A gearmotor lifts a robot's deck through this crank, which swings 157 degrees at a radius of 22 mm. Along its axis, from the middle of a needle bearing (40 x 62 x 23 mm) and outward positive, a ball bearing (35 x 72 x 27) is centred at -48. A spacer ring of 40.2 x 47 x 23 mm fills the gap between the two inner rings. The gearbox's hollow output, 35 mm with a 10 mm keyway, begins at -67.5 and is 36 deep. The push link is centred at +48 and runs on a hardened ring of 20 x 25 x 20.5 mm. The bearing housing ends at +13.5. The link loads the crank with 9.7 kN, and the gearbox must see only torque, up to 220 N m. Dry indoor use; 200 a year.

The link pushes 48 mm outside the needle bearing, and the ball bearing sits 48 behind it, so they carry about 20 and 10 kN. At the needle bearing the shaft bends with 9.7 x 48 = 466 N m, which gives 74 MPa at 40 mm across.

I make shaft, web and pin from one piece of heat-treated 42CrMo4; a pressed-in pin would have only a 20 mm web to hold it. The pin is 20 mm across with an M10 thread for clamping the hardened ring. Its root sees about 135 MPa.

The web is a plain disc of 76 x 20, so it turns in the lathe together with both bearing seats; pin and keyway are then milled. A 47 mm shoulder bears on the needle bearing's ring, and a circlip groove behind the ball bearing closes the stack. The keyed end takes 32 mm of key.

CAD program (FreeCAD, mm):

```python
"""Crank. It runs in two bearings of its own, and its keyed end takes only torque from the gearbox. The web stands on z = 0, which lies 15.5 outward of the needle bearing's middle, with the crank pin on +x."""

import math

import FreeCAD as App
import Part
from FreeCAD import Vector

PITCH = {3: 0.5, 4: 0.7, 5: 0.8, 6: 1, 8: 1.25, 10: 1.5, 12: 1.75}
LEAD = 0.5  # lead-in chamfers
CRANK_R = 22
SHAFT_D = 35
ARM_T = 20
LEVER_Y = 177
CHEEK_Y = 150
CRANK_D = 76
NEEDLE_BEARING, CRANK_BEARING, CRANK_SHOULDER, CRANK_KEY_L = (40, 62, 23), (35, 72, 27), 47, 32
HOUSING_L = 55
HOUSING_REGISTER = 5
CIRCLIP_GROOVE = (33, 1.6)
PIN_COLLAR = 2
JOURNAL_D = 20
JOURNAL_COLLAR = 30
RACE_L = 20.5
RACE_SEAT, RACE_STEP = 24.5, 1  # the step under the race adds end play for the push link's plate
KEY_W = 10
KEY_SUNK = 5


def spun(profile):
    """A round solid about z from corners (radius, z)."""
    points = [Vector(r, 0, z) for r, z in profile]
    face = Part.Face(Part.makePolygon(points + points[:1]))
    return face.revolve(Vector(0, 0, 0), Vector(0, 0, 1), 360)


def tap(point, size, depth):
    """The cutter for a blind tapped hole, drilled three pitches deeper than the thread."""
    thread_r, drill_r = size / 2, round(size - PITCH[size], 1) / 2
    bottom = depth + 3 * PITCH[size]
    cutter = spun([(0, 0), (thread_r, 0), (thread_r, -depth), (drill_r, -depth), (drill_r, -bottom),
                   (0, -bottom - drill_r / math.tan(math.radians(59)))])
    return cutter.translated(point)


JOURNAL_END = ARM_T + PIN_COLLAR + RACE_L - 0.5


def journal(x):
    """A pin for the push link, in one piece with its crank or lever. A screw clamps a hardened race on it."""
    r, collar = JOURNAL_D / 2 - 0.01, ARM_T + PIN_COLLAR
    foot = [(0, ARM_T), (JOURNAL_COLLAR / 2, ARM_T), (JOURNAL_COLLAR / 2, collar - RACE_STEP), (RACE_SEAT / 2, collar - RACE_STEP), (RACE_SEAT / 2, collar)]
    pin = spun([*foot, (r, collar), (r, JOURNAL_END - LEAD), (r - LEAD, JOURNAL_END), (0, JOURNAL_END)])
    return pin.translated(Vector(x, 0, 0))


CRANK_FACE, CRANK_BEARING_AT = LEVER_Y - CHEEK_Y, HOUSING_REGISTER - HOUSING_L
CRANK_SPACER_AT, CIRCLIP_AT, CRANK_KEY_AT = CRANK_BEARING_AT + CRANK_BEARING[2], CRANK_BEARING_AT - CIRCLIP_GROOVE[1], -HOUSING_L - 4 - CRANK_KEY_L

r, shoulder, neck, seat, end, groove = CRANK_D / 2, CRANK_SHOULDER / 2, NEEDLE_BEARING[0] / 2, CRANK_BEARING[0] / 2, SHAFT_D / 2 - 0.02, CIRCLIP_GROOVE[0] / 2
shaft = [(0, CRANK_KEY_AT), (end - 1, CRANK_KEY_AT), (end, CRANK_KEY_AT + 1), (end, CIRCLIP_AT - 4), (seat, CIRCLIP_AT - 3), (seat, CIRCLIP_AT),
         (groove, CIRCLIP_AT), (groove, CRANK_BEARING_AT), (seat, CRANK_BEARING_AT),
         (seat, CRANK_SPACER_AT + 1), (neck, CRANK_SPACER_AT + 7), (neck, NEEDLE_BEARING[2]), (shoulder, NEEDLE_BEARING[2]), (shoulder, CRANK_FACE)]
crank = spun([(a, z - CRANK_FACE) for a, z in shaft] + [(r - LEAD, 0), (r, LEAD), (r, ARM_T), (0, ARM_T)])
crank = crank.fuse(journal(CRANK_R)).removeSplitter()
crank = crank.cut(tap(Vector(CRANK_R, 0, JOURNAL_END), 10, 30))

# DIN 6885, 10 x 8
floor, half = SHAFT_D / 2 - KEY_SUNK, KEY_W / 2
key_start = CRANK_KEY_AT - CRANK_FACE
key_end = key_start + CRANK_KEY_L
sides = Part.makePolygon([Vector(floor, half, key_end), Vector(floor, half, key_start - half),
                          Vector(floor, -half, key_start - half), Vector(floor, -half, key_end)])
round_end = Part.Arc(Vector(floor, -half, key_end), Vector(floor, 0, key_end + half), Vector(floor, half, key_end)).toShape()
keyway = Part.Face(Part.Wire(sides.Edges + [round_end])).extrude(Vector(10, 0, 0))
crank = crank.cut(keyway)

result = crank
Part.show(result)
```
